The ankle of a prosthetic leg slides up to 6 mm and twists up to 15 degrees each way on a steel shaft. One elastic piece round that shaft should spring both motions back. Aim for about 300 N/mm along the shaft. The cyclic load is 1330 N.

It sits between two metal shoulders that are 58.5 mm apart when unloaded. From each shoulder a spigot points toward the other, 11.5 mm long above and 11 mm below. Both are hexagons, 34 mm across flats, with corners turned to 38 mm, and their flats are in line when the ankle is untwisted. Between the spigots a guide tube of 32 mm outside diameter stands round the shaft and must stay free. A steel band, 7 mm wide, will grip the piece over each spigot. Keep it within 65 mm diameter.

It works at -10 to 40 °C inside a trouser leg. 300 a year.

Natural rubber stands repeated squeezing and twisting well, and one moulded barrel can do both jobs. At 75 Shore A its modulus is roughly 8.5 MPa. About 1300 mm² of section over the 36 mm between the spigots gives 8.5 × 1300 / 36 = 307 N/mm. The cyclic load then squeezes it by some 4.3 mm, short of the stop. The twisting torque is to be measured.

Hexagonal seats at both ends fit the spigots, so twist is carried by shape and not by the bands alone. The bore is 33.6 mm, 0.8 mm clear of the guide tube all round. The belly swells to about 57 mm, which puts rubber where the motion is.

Each neck is 45 mm across and 7 mm long for its band, and a low bead keeps the band from walking off. The free length is 0.4 mm more than the gap, so the piece starts under slight load. It is pressed in a split mould round two cores that draw out at the ends.

The part in CadQuery (millimetres):

```python
"""Torsion cell. z runs up the shaft's axis, and z = 0 lies 7.5 above the upper shoulder."""

import math
import cadquery as cq

CELL_PRELOAD = 0.4
CELL_NECK_R = 22.5
SPIGOT_R, SPIGOT_FLATS = 19, 34  # both spigots are hexagons with turned corners, which key the rubber
HEAD_FLANGE = -7.5
HEAD_SPIGOT = -19
ADAPTER_Z = -91
NECK_TOP, SPIGOT_TOP = 25, 36  # the lower shoulder and the end of its spigot, above ADAPTER_Z
GUIDE_R = 16
CELL_FROM, BELLY_FROM = ADAPTER_Z + NECK_TOP, ADAPTER_Z + SPIGOT_TOP - 1
CELL_TO = HEAD_FLANGE + CELL_PRELOAD
BAND_CLAMP_W, BELLY_TO, BEAD_R, CELL_BORE_R = 7, HEAD_SPIGOT + 1, 23.6, GUIDE_R + 0.8
BELLY_ARC_R = 34
BELLY_RISE = BELLY_ARC_R - math.sqrt(BELLY_ARC_R**2 - (BELLY_TO - BELLY_FROM) ** 2 / 4)
LOWER_BEAD_TOP, UPPER_BEAD_FROM = BELLY_FROM - BAND_CLAMP_W, BELLY_TO + BAND_CLAMP_W
BEAD_OUTER_FILLET, BEAD_INNER_FILLET = 1, 0.5
CELL_SEATS = [(CELL_FROM, ADAPTER_Z + SPIGOT_TOP), (HEAD_SPIGOT, CELL_TO)]


def spigot_seat(low, high):
    plane = cq.Workplane("XY", origin=(0, 0, low))
    hexagon = (
        plane.polygon(6, SPIGOT_FLATS, circumscribed=True)
        .extrude(high - low)
        .rotate((0, 0, 0), (0, 0, 1), 30)
    )
    return plane.circle(SPIGOT_R).extrude(high - low).intersect(hexagon)


cell = (
    cq.Workplane("XZ")
    .moveTo(CELL_BORE_R, CELL_FROM)
    .lineTo(BEAD_R - BEAD_OUTER_FILLET, CELL_FROM)
    .tangentArcPoint((BEAD_R, CELL_FROM + BEAD_OUTER_FILLET), relative=False)
    .lineTo(BEAD_R, LOWER_BEAD_TOP - BEAD_INNER_FILLET)
    .tangentArcPoint((BEAD_R - BEAD_INNER_FILLET, LOWER_BEAD_TOP), relative=False)
    .lineTo(CELL_NECK_R, LOWER_BEAD_TOP)
    .lineTo(CELL_NECK_R, BELLY_FROM)
    .threePointArc((CELL_NECK_R + BELLY_RISE, (BELLY_FROM + BELLY_TO) / 2), (CELL_NECK_R, BELLY_TO))
    .lineTo(CELL_NECK_R, UPPER_BEAD_FROM)
    .lineTo(BEAD_R - BEAD_INNER_FILLET, UPPER_BEAD_FROM)
    .tangentArcPoint((BEAD_R, UPPER_BEAD_FROM + BEAD_INNER_FILLET), relative=False)
    .lineTo(BEAD_R, CELL_TO - BEAD_OUTER_FILLET)
    .tangentArcPoint((BEAD_R - BEAD_OUTER_FILLET, CELL_TO), relative=False)
    .lineTo(CELL_BORE_R, CELL_TO)
    .close()
    .revolve(360, (0, 0, 0), (0, 1, 0))
)
for low, high in CELL_SEATS:
    cell = cell.cut(spigot_seat(low, high))

result = cell
```
